Three steel tubes, each 60 wide, meet in one vertical plane in a small passenger cart's frame. Design the plate that ties them, one on each side. With x outward from the post's outer face and z from the ground:

- deck rail: ends at x -30, z 103 to 183
- post: x -30 to 0, upward from a mitred foot, which rises from z 96 at x -30 to z 148 at x 0
- axle bearer: x 0 to 349, z 320 to 380

The joint passes 440 N m from bearer to rail, shared by both plates and the post.

Sheet lies on the post's outer face up to z 312, and above that leaves 9 mm beside the bearer. Below z 150 it curves inward, with an inside radius of 82 about x -82, z 150. Another skin lies at x -33, from z 184.5 upward. On some plates a 30 square cross tube butts on the face at x -55, z 153 to 183. On some others an 8 mm plate butts on the same side of the rail, x -271 to -83, z 175 to 183. Quantity: 96 a year, for outdoor use.

The plate has to be a Z: one leg on the rail, one on the bearer, and a narrow waist on the post, because skins close both of the post's faces. It is laser-cut from 6 mm S355, which fits the 9 mm beside the bearer.

The waist is 28 wide and stays 1 mm inside each face of the post. The rail leg runs 157 mm along the rail and is 61 high; the bearer leg runs 113 mm and is 48 high. If the plates took the whole moment, 220 N m each over 113 mm would be a couple of about 2 kN, which is light for such welds. The waist is the weakest section: alone, its 6 x 28 would bear 280 MPa, against a yield of 355, but the post shares the moment and brings that down to about 70 MPa. The legs stop at least 6 mm inside the tubes' edges, which leaves a land for the fillet weld. The rail leg ends at z 170, to pass 5 mm under the 8 mm plate, so the cross tube meets it over its lower 17 mm only: about 60 mm of weld on three sides.

The lower outer corner has a 45 mm radius, so that it stays inside the curved sheet. Both inner corners are rounded to 12, where a sharp notch would concentrate stress.

The model, in FreeCAD:

```python
"""Frame gusset. One on each side of a wall post ties rail, post and bearer together; drawn flat: x runs outward from 3 outside the post's outer face, y is the height over the ground."""

import math
import FreeCAD as App
import Part
from FreeCAD import Vector

WIDTH = 1080
LOW_Z = 65
SKIN = 2
BAND = 3
BOND = 3                       # the outer skin clears the frame by this all round; polyurethane beads fill it
REVEAL = 1                     # the sheet on the post's outer face lies this far behind the outer skin's edge strips
HALF = WIDTH / 2
RAIL = (60, 80, 2)             # tubes: width, height, wall
CROSS_TUBE = (35, 35, 2)
POST = (30, 60, 3)
POD_TUBE = (60, 60, 3)
RIB = 6
GUSSET_X = (-190, 110)         # along the rail and along the bearer
RAIL_Y = 250
OUTER_RAIL_Y = HALF - BAND - BOND - RAIL[0] / 2
CROSS_Z = LOW_Z + REVEAL + SKIN
RAIL_Z = CROSS_Z + CROSS_TUBE[1]
RAIL_TOP = RAIL_Z + RAIL[1]
ANCHOR = (35, OUTER_RAIL_Y - RAIL_Y - RAIL[0], 8)
POST_BACK = -REVEAL - SKIN
BEARER_Z = 320
FLOOR_Z = BEARER_Z + POD_TUBE[1]


def corners(plate, *points):
    return [e for e in plate.Edges if any(e.CenterOfMass.distanceToPoint(Vector(x, y, RIB / 2)) < 0.01 for x, y in points)]


(tail, nose), inner, outer = GUSSET_X, POST_BACK - POST[0] + 1, POST_BACK - 1
foot, knee, chin, top = RAIL_Z + 6, RAIL_TOP - ANCHOR[2] - 5, BEARER_Z + 6, FLOOR_Z - 6
points = [(tail, foot), (outer, foot), (outer, chin), (nose, chin), (nose, top), (inner, top), (inner, knee), (tail, knee)]
outline = Part.makePolygon([Vector(x, y, 0) for x, y in points + points[:1]])
gusset = Part.Face(outline).extrude(Vector(0, 0, RIB))
gusset = gusset.makeFillet(45, corners(gusset, (outer, foot)))
gusset = gusset.makeFillet(22, corners(gusset, (tail, foot), (tail, knee), (nose, chin), (nose, top), (inner, top)))
gusset = gusset.makeFillet(12, corners(gusset, (outer, chin), (inner, knee)))

result = gusset
Part.show(result)
```
